Motors sent singly by parcel need something over the shaft end that keeps it clean and unbruised, stays on through handling, and comes off by hand; 60,000 a year. From the shaft's tip, the shaft is 18.99 mm across with a 1 mm chamfer, and carries a key 6 mm wide and 25 mm long that starts at the tip and stands 12.0 mm from the axis; a 19.9 mm shoulder follows at 29.5 mm and the motor's front boss at 31 mm.

The sleeve has to cover the key and still stop short of the shoulder, so it reaches 28 mm from the tip. I mould it in LDPE, which is soft enough not to mark a ground shaft and gives under a knock.

Its section follows shaft and key, with 0.2 mm of play at the closed end and 1 mm walls. The closed end stands 1 mm ahead of the tip, so a light blow there meets plastic first.

Play alone would let it fall off. Three small ribs, placed away from the key, overlap the shaft by up to 0.2 mm. They fill only the inner 12 mm, so the sleeve slides on freely and grips at the end of its travel. A 0.6° taper widens the bore toward its mouth and lets the core draw out.

The model, in FreeCAD:

```python
"""Shaft sleeve.

z = 0 is the inside of the closed end, 1 mm ahead of the shaft's tip; z runs toward the motor, and the key lies toward +x.
"""

import math

import FreeCAD as App
import Part
from FreeCAD import Vector

SHAFT_D = 18.99
KEY_W = 6
KEYWAY_DEPTH = 3.5
SLEEVE_L = 29
SLEEVE_WALL = 1
SLEEVE_DRAFT = 0.6
SLEEVE_PLAY, SLEEVE_RIB_R, SLEEVE_RIB_L, SLEEVE_GRIP = 0.2, 0.7, 12, 0.2  # three ribs grip the shaft
KEY_FLOOR = SHAFT_D / 2 - KEYWAY_DEPTH


def flip(p):
    return Vector(p.x, -p.y, p.z)


def sleeve_outline(offset, growth=0):
    """The outline at an offset from shaft and key, grown further by the draft."""
    radius = SHAFT_D / 2 + offset + growth
    side = KEY_W / 2 + offset + growth
    end = KEY_FLOOR + KEY_W + offset + growth
    back = Vector(-radius, 0, 0)

    if offset > SLEEVE_PLAY:
        # the fillet centres stay put as the outline grows
        corner_r = offset + growth
        corner = Vector(KEY_FLOOR + KEY_W, KEY_W / 2, 0)
        a = Vector(end, corner.y, 0)
        a_mid = corner + Vector(1, 1, 0).normalize() * corner_r
        b = Vector(corner.x, side, 0)

        root_r = offset - growth
        root_y = side + root_r
        root = Vector(math.sqrt((radius + root_r) ** 2 - root_y ** 2), root_y, 0)
        outward = Vector(root).normalize()
        c = Vector(root.x, side, 0)
        c_mid = root + (Vector(0, -1, 0) - outward).normalize() * root_r
        d = outward * radius

        curves = [
            Part.LineSegment(flip(a), a),
            Part.Arc(a, a_mid, b),
            Part.LineSegment(b, c),
            Part.Arc(c, c_mid, d),
            Part.Arc(d, back, flip(d)),
            Part.Arc(flip(d), flip(c_mid), flip(c)),
            Part.LineSegment(flip(c), flip(b)),
            Part.Arc(flip(b), flip(a_mid), flip(a)),
        ]
    else:
        a = Vector(end, side, 0)
        b = Vector(math.sqrt(radius ** 2 - side ** 2), side, 0)
        curves = [
            Part.LineSegment(flip(a), a),
            Part.LineSegment(a, b),
            Part.Arc(b, back, flip(b)),
            Part.LineSegment(flip(b), flip(a)),
        ]
    return Part.Wire([curve.toShape() for curve in curves])


def drafted(offset, z, length):
    bottom = sleeve_outline(offset)
    top = sleeve_outline(offset, length * math.tan(math.radians(SLEEVE_DRAFT)))
    bottom.translate(Vector(0, 0, z))
    top.translate(Vector(0, 0, z + length))
    return Part.makeLoft([bottom, top], True, True)


def sleeve_room():
    room = drafted(SLEEVE_PLAY, 0, SLEEVE_L)
    rib_x = SHAFT_D / 2 - SLEEVE_GRIP + SLEEVE_RIB_R
    rib_top_r = SLEEVE_RIB_R - SLEEVE_RIB_L * math.tan(math.radians(SLEEVE_DRAFT))
    for angle in (60, 180, 300):
        a = math.radians(angle)
        foot = Vector(rib_x * math.cos(a), rib_x * math.sin(a), 0)
        room = room.cut(Part.makeCone(SLEEVE_RIB_R, rib_top_r, SLEEVE_RIB_L, foot))
    return room


sleeve = drafted(SLEEVE_PLAY + SLEEVE_WALL, -SLEEVE_WALL, SLEEVE_L + SLEEVE_WALL)
bottom_edges = [e for e in sleeve.Edges if e.CenterOfMass.z < -SLEEVE_WALL + 0.01]
sleeve = sleeve.makeFillet(SLEEVE_WALL * 0.8, bottom_edges)
sleeve = sleeve.cut(sleeve_room())

result = sleeve
Part.show(result)
```
